Opposite its tilt motor, a plastic camera ball needs a pivot that runs in an 8 × 16 × 5 mm ball bearing and lets the camera's wires through. Distances run outward from the ball's centre along the tilt axis: the ball's flat wall lies from 39 to 42 mm with an 11 mm hole, the bearing from 43.5 to 48.5 mm, and the arm that holds it ends at 49.5 mm. The pivot carries up to 15 N across its axis, swings through 130°, must line up with the motor although the wall's hole is only roughly placed, and must leave the ball free to grow with heat; two 1.2 mm leads pass through, and one is needed per aircraft, 60 a year.

Journal, shoulder and flange must run true to each other, so all are turned from 6061 bar in one chucking.

A 22 mm flange, 2 mm thick, lies against the inside of the ball's wall and is bonded there over about 285 mm². Only a 10 mm shoulder passes through the 11 mm hole. That 0.5 mm of room all round lets the axle find the bearing's line before the adhesive sets.

The 7.98 mm journal slides in the bearing. The shoulder stops 0.8 mm short of it, so the ball can grow without loading the bearing endways. If they do meet, the 10 mm shoulder touches only the inner ring.

A 5 mm bore passes the leads and leaves a 1.5 mm wall. Square edges at its mouths would chafe the leads as the ball swings, so both are rounded to 0.5 mm, the flange's once the axle is parted off the bar. At 15 N the bending stress is only a few MPa. The journal ends flush with the arm.

The part in CadQuery (millimetres):

```python
"""Tilt axle."""

import cadquery as cq

LEAD_IN = 0.3
BALL_SIDE = 42
ARM_X = 43.5
ARM = 6
AXLE_BORE, AXLE_SHOULDER, AXLE_FLANGE, AXLE_FLOAT, SIDE_WALL = 5, 10, 22, 0.8, 3
JOURNAL = 7.98
MOUTH_ROUND = 0.5


def turned(*profile, plane="XZ"):
    """The half section of a round piece, from (radius, length) corners."""
    return cq.Workplane(plane).polyline(profile).close()


AXLE_Z = (BALL_SIDE - SIDE_WALL - 2, BALL_SIDE - SIDE_WALL, ARM_X - AXLE_FLOAT, ARM_X + ARM)  # flange, shoulder, journal, end


def axle_profile():
    back, flange, shoulder, end = AXLE_Z
    r = JOURNAL / 2
    return [(r - LEAD_IN, end), (r, end - LEAD_IN), (r, shoulder), (AXLE_SHOULDER / 2, shoulder), (AXLE_SHOULDER / 2, flange), (AXLE_FLANGE / 2, flange), (AXLE_FLANGE / 2, back)]


axle = (
    turned((AXLE_BORE / 2, AXLE_Z[3]), *axle_profile(), (AXLE_BORE / 2, AXLE_Z[0]))
    .revolve(360, (0, 0), (0, 1))
    .edges("%CIRCLE")
    .edges(cq.selectors.RadiusNthSelector(0))
    .fillet(MOUTH_ROUND)  # both mouths of the bore, for the leads
)

result = axle
```
